Grip bars for a tracked robot that climbs stairs: 128 a year, 16 on each belt.

The belt is polyurethane, 88 mm wide and 1,430 mm round, with a smooth back. It bends round pulleys on which that back has a radius of 71 mm. The bars lie across it at equal spacing and must stay on for good, without metal that could cut the cords.

On a stair edge a single bar may take the whole pull of its track, 186 N, at its tip. Between bars the belt itself may rest on the edge.

Fixed screw heads stand 1.2 mm beyond the belt's inner edge, so nothing may overhang. On flat ground the bars should lift the belt's back by 8 mm or more. There is no money for a mould.

Polyurethane welds to polyurethane, so I use a bar of weldable TPU profile, sawn to length and joined to the belt on a hot plate. No screw comes near the cords.

Its length is the belt's width, 88 mm, with no overhang. The section is a trapezium, 11 mm wide at the foot, 6 at the tip and 10 high. It sinks about 0.2 mm in welding, which leaves 9.8 mm of lift.

With 186 N at the tip, the root bends with 186 x 10 / (88 x 11² / 6) = 1.0 MPa, and the weld shears with 186 / (11 x 88) = 0.2 MPa. Both are low for this material.

The foot is kept narrow for the pulleys. Over 11 mm, a 71 mm radius falls away by only 0.2 mm at the middle of the chord, so the belt has little to fight as it bends.

The part in CadQuery (millimetres):

```python
"""Main cleat."""

import cadquery as cq

TRACK_W = 88
TRACK_CLEATS = (16, 10, 68)  # count, height, run to the first one
CLEAT_W = (11, 6)


height = TRACK_CLEATS[1]
width = TRACK_W
root, tip = CLEAT_W

result = (
    cq.Workplane("XY")
    .polyline([(0, -root / 2), (height, -tip / 2), (height, tip / 2), (0, root / 2)])
    .close()
    .extrude(width / 2, both=True)
)
```
